Riders climb onto a farm machine by a grab handle on the rear fender. The fender is thin sheet, so it needs a stay beneath the handle, back to the hood.

Positions are x from the machine's middle and z from the ground:

- Hood's front wall: vertical 4 mm steel, facing forward, edge at x 632, top at z 899.
- Fender: 2 mm steel. Its level top has its underside at z 910, from x 637 to 790. Its upright inner cheek, x 635 to 637, may be slotted.
- Handle: centred at x 708. Design for 800 N straight down.
- The fender with its stay must come off the hood with hand tools.
- Left and right fenders are mirror images.
- Mud and rain; 120 a year.

The load hangs 71 mm outside the cheek and acts in a vertical plane, so a flat plate on edge carries it best. I cut it from 4 mm S235, which welds to the fender. With no bends, the same plate turned over serves the other side.

Its top edge runs under the fender from x 635 to 790. The plate passes through a slot in the cheek, where it is 65 mm deep: 800 x 71 = 57 N m on 4 x 65² / 6 = 2,820 mm³ gives 20 MPa.

On the hood's wall it spreads into a foot with two 9 mm holes for M8 bolts. They lie diagonally, 76 mm apart. The load's moment about them, 800 x 122 = 98 N m, puts about 1.3 kN on each, plus 0.4 kN of direct load. Undoing the two bolts frees the stay from the hood. The outer end tapers to 25 mm, where little moment is left.

The part in build123d (millimetres):

```python
"""Fender stay. A rib under the fender's handle, bolted to the hood's front wall. The right one as drawn; the left one is the same plate turned over."""

from build123d import *

SIDES = (-1, 1)
X = Vector(1, 0, 0)
Y = Vector(0, 1, 0)
UP = (Align.CENTER, Align.CENTER, Align.MIN)
CLEAR = {3: 3.4, 4: 4.5, 6: 6.6, 8: 9, 10: 11, 12: 13.5}  # ISO 273 medium
TUBE = 50
HIGH_X = 608
HIGH_OUT = HIGH_X + TUBE / 2
SKIN = 2
HOOD_X = HIGH_OUT + SKIN
HOOD_FRONT = 520
FENDER = ((250, 835), (360, 912), (680, 912), (960, 790), (1110, 590))
FENDER_IN = HOOD_X + SKIN
FENDER_OUT = 790
DECK_T = 4
BRACE_Y = HOOD_FRONT + DECK_T
BRACE_T = 4
BRACE_LOW = 845


def site(point, way, across=None):
    """A place whose z points along way: the head's side of a screw, or the axis of a round piece."""
    way = Vector(way)
    return Location(Plane(point, across or (Y if abs(way.X) > 0.9 else X), way))


def right(sites):
    return sites[len(sites) // 2:]


BRACE_BOLTS = [site((s * x, BRACE_Y + BRACE_T, z), Y) for s in SIDES for x, z in ((560, 860), (612, 805))]


def outline(*corners):
    """A polygon; a corner with a third number is rounded to that radius."""
    with BuildSketch(mode=Mode.PRIVATE) as sketch:
        Polygon(*[tuple(c)[:2] for c in corners], align=None)
        for c in corners:
            if isinstance(c, tuple) and len(c) > 2:
                fillet(sketch.vertices().sort_by_distance((*c[:2], 0))[0], c[2])
    return sketch.sketch


def holes(sites, d, depth, origin=Location()):
    with Locations(*[origin.inverse() * at * Pos(0, 0, -depth) for at in sites]):
        Cylinder(d / 2, depth + 1, align=UP, mode=Mode.SUBTRACT)


top, inner = FENDER[1][1] - SKIN, HOOD_X - 92
with BuildPart() as stay:
    extrude(Plane.XZ * outline((inner, 842, 14), (HOOD_X - 36, 788, 14), (HOOD_X - 4, 788, 8), (HOOD_X - 4, BRACE_LOW), (FENDER_IN + 10, BRACE_LOW), (FENDER_OUT, top - 25), (FENDER_OUT, top),
                               (HOOD_X, top), (HOOD_X - 30, 880), (inner, 880, 14)), BRACE_T / 2, both=True)
    holes(right(BRACE_BOLTS), CLEAR[8], BRACE_T + 1, Pos(0, BRACE_Y + BRACE_T / 2, 0))

result = stay.part
```
